Both cables of a wall-mounted electrical unit bring an earth core, and this part joins the two to the steel back of the case. It must stay tight for the unit's life, since the user's safety hangs on it.

The back is a 1.5 mm sheet, bare of paint here, with two 6.6 holes side by side, 16 apart; M6 bolts come through from behind. Measured from the point midway between them you have 13.5 forward, up to an insulator, 18 upward and 50 to each side. The cores are bare copper, 16 to 35 mm², one from the left and one from the right. Their clamps can only be tightened from below.

Each core may be pulled with 190 N. In a fault the bar carries up to 4.5 kA until the breaker opens. 3,000 needed a year.

The bar is sawn from 13 x 18 brass, drilled, tapped and tinned. Its flat side lies on the bare steel, so the fault current crosses a broad face and not a thread.

A tunnel of 9 runs 24 into each end, with two M8 set screws from below. Two screws hold a core even if one settles.

The M6 threads cross the bar at half height, 8 either side of the middle, and overlap the tunnels' height. The length has to keep them apart. At 84 the tunnels stop 18 from the middle and the threads end at 11, so 7 mm of brass remains. A bar of 68 would have its tunnels end at 10 and break into the threads.

A 190 N pull gives the two bolts only 190/(2 x 20.1) = 4.7 MPa in shear. Two bolts also stop the bar from turning when a core is tightened.

The part in build123d (millimetres):

```python
"""Earth bar. The origin is the middle of its underside; the point midway between the sheet's holes lies 9 above it and 6.5 behind it, toward +y."""

from build123d import *

M6 = 6
M8 = 8
TERMINAL_W = 13
TERMINAL_H = 18
TUNNEL_D, TUNNEL_MOUTH, TUNNEL_L, TUNNEL_UP = 9, 10.5, 24, 11.5
SET_SCREW_INSETS = (7, 18)
EARTH_BAR_L = 84
EARTH_BOLT_PITCH = 16
THREAD_MOUTH = 0.2  # chamfer
ON_FLOOR = (Align.CENTER, Align.CENTER, Align.MIN)
DOWN = (0, 0, -1)
REAR = (0, 1, 0)
SIDES = (-1, 1)


def set_screw_xs(length):
    return [s * (length / 2 - inset) for s in SIDES for inset in SET_SCREW_INSETS]


def tunnel_bar(length):
    """A bar on z = 0 with a tunnel at each end, and threads for their set screws from below."""
    with BuildPart() as bar:
        Box(length, TERMINAL_W, TERMINAL_H, align=ON_FLOOR)
        with Locations(*[Plane((s * length / 2, 0, TUNNEL_UP), z_dir=(s, 0, 0)) for s in SIDES]):
            CounterSinkHole(TUNNEL_D / 2, TUNNEL_MOUTH / 2, TUNNEL_L, 90)
        with Locations(*[Plane((x, 0, 0), z_dir=DOWN) for x in set_screw_xs(length)]):
            CounterSinkHole(M8 / 2, M8 / 2 + THREAD_MOUTH, TUNNEL_UP, 90)
    return bar.part


blank = tunnel_bar(EARTH_BAR_L)
with BuildPart() as bar:  # two bolts draw it flat onto the chassis's bare pad
    add(blank)
    with Locations(*[Plane((s * EARTH_BOLT_PITCH / 2, 0, TERMINAL_H / 2), z_dir=REAR) for s in SIDES]):
        Hole(M6 / 2)

result = bar.part
```
